The camera and lamp plugs in a duct robot's washing head are reached from behind, through an opening that must be closed against jets of 95 °C water and opened again for service. From the middle of the lower edge of the head's back face, which is 104 mm wide between two side plates and 47 high, M3 threads lie at height 3.5 (x = 0 and ±48.5) and 42.5 (x = ±13.5 and ±48); a sponge gasket round the opening stands 0.5 mm proud of the face, which is the stop. Pipes cross the upper edge with their axes on it: one of 11 mm in the middle, and at times two of 12 mm at x = ±27. The middle one is clamped to the head's top and ends in a hose swivel 22 mm square, which begins 6 mm behind the face and stands turned by 55° about the pipe. The side plates' rear edges stand 2 mm behind the face, and 100 heads are built a year.

The face itself stops the gasket's squeeze, so the lid only has to be flat and stiff enough between its screws. A plate of 304 stainless, 2 mm thick, ends flush with the side plates' edges and stands the hot wash.

It is 103.4 mm wide, which leaves 0.3 mm at each side, so it lifts out without catching. The middle pipe has to come off first: the side of its swivel passes 0.4 mm from the axis of one of the screws at x = ±13.5, and a 2 mm hexagon key needs 1.2 mm. Seven 3.4 mm holes match the head's threads. The screws stand at most 48.5 mm apart.

Three half-round notches in the upper edge, 12.6 mm across, clear the pipes. A 12 mm pipe has 0.3 mm all round and the 11 mm one has 0.8 mm, so the lid never touches a pipe that is under load. The whole part is one flat outline, so laser cutting finishes it with no bending or machining.

The part in FreeCAD (millimetres):

```python
"""Head lid. The origin lies 25 mm below the middle of the head's lower edge; Y points up, and z = 0 is the lid's outer face."""

import FreeCAD as App
import Part
from FreeCAD import Vector

CLEARANCE = {2: 2.4, 2.5: 2.9, 3: 3.4, 4: 4.5, 5: 5.5, 6: 6.6}
HEAD_Y = 52
HEAD_BOTTOM = 25
HEAD_TOP = 72
HEAD_LID_T = 2
HEAD_LID_SCREWS = [(-48.5, 28.5), (0, 28.5), (48.5, 28.5), (48, 67.5), (13.5, 67.5), (-13.5, 67.5), (-48, 67.5)]
SEATS = {-27: 12, 0: 11, 27: 12}  # place: diameter; the lance's neck lies in the middle, the others take spray pipes
LANCE_D = 12


def circles(points, d):
    return [Part.makeCylinder(d / 2, HEAD_LID_T, Vector(x, y, 0)) for x, y in points]


width = 2 * HEAD_Y - 0.6
lid = Part.makeBox(width, HEAD_TOP - HEAD_BOTTOM, HEAD_LID_T, Vector(-width / 2, HEAD_BOTTOM, 0))
lid = lid.cut(circles([(y, HEAD_TOP) for y in SEATS], LANCE_D + 0.6))
lid = lid.cut(circles(HEAD_LID_SCREWS, CLEARANCE[3]))

result = lid
Part.show(result)
```
